Pad for the ends of a bar load cell, two a year. At the loaded end it lies on the bar and carries a weighing platform. At the fixed end it lies under the bar and lifts it off a base plate.

Take the M5 screw's axis as datum, x towards the bar's middle. The bar is 12.7 mm wide, ends at x −7.6, and must be free to bend from x 11.7 on. M3 screws join platform or base at x 0, y ±22.5. At the loaded end a 15 mm washer bears directly on the pad, with the screw tightened to 1 N m.

On the base plate, under the bar's free end, stands a screw head 2.4 mm high that must stop an overload without touching in normal use. The worst press is 49 N down on the platform, over the loaded screw. Room across: 60 mm.

Thickness comes first. At the fixed end the pad sets the gap over the stop: 3 mm of sheet leaves 0.6 mm above the 2.4 mm head. Sheet between 2.8 and 3.2 mm keeps this between 0.4 and 0.8 mm. So it is laser-cut from 3 mm acrylic, and one shape serves both ends.

Along the bar the pad reaches to x 7.6. That just supports the washer, whose radius is 7.5 mm, and stays 4 mm clear of the part that bends. Outwards it runs to x −12.5, past the bar's end.

Across, it is 54 mm long, which leaves 4.5 mm beyond the centres of the two 3.4 mm holes for the M3 screws.

The middle hole is 5.5 mm. The washer's 153 mm² carry the screw's 1,000 N or so at 6.5 MPa. The corners are rounded to 3 mm.

CAD program (build123d, mm):

```python
"""Scale saddle."""

from build123d import *

T = 3
M3_HOLE = 3.4
M5_HOLE = 5.5
BAR_L = 55.25
BAR_HOLES = 40
BAR_SEAT = BAR_L - BAR_HOLES
SEAT_BACK = 12.5
PLATFORM_L = 54
PLATFORM_BOLTS = 45


def bar_seat():
    """Lies across one end of the load cell, about its screw, and leaves the middle free to bend."""
    with BuildSketch(mode=Mode.PRIVATE) as seat:
        with Locations((BAR_SEAT / 2, 0)):
            RectangleRounded(SEAT_BACK + BAR_SEAT / 2, PLATFORM_L, 3, align=(Align.MAX, Align.CENTER))
        with GridLocations(0, PLATFORM_BOLTS, 1, 2):
            Circle(M3_HOLE / 2, mode=Mode.SUBTRACT)
    return seat.sketch


with BuildPart() as saddle:
    with BuildSketch():
        add(bar_seat())
        Circle(M5_HOLE / 2, mode=Mode.SUBTRACT)
    extrude(amount=T)

result = saddle.part
```
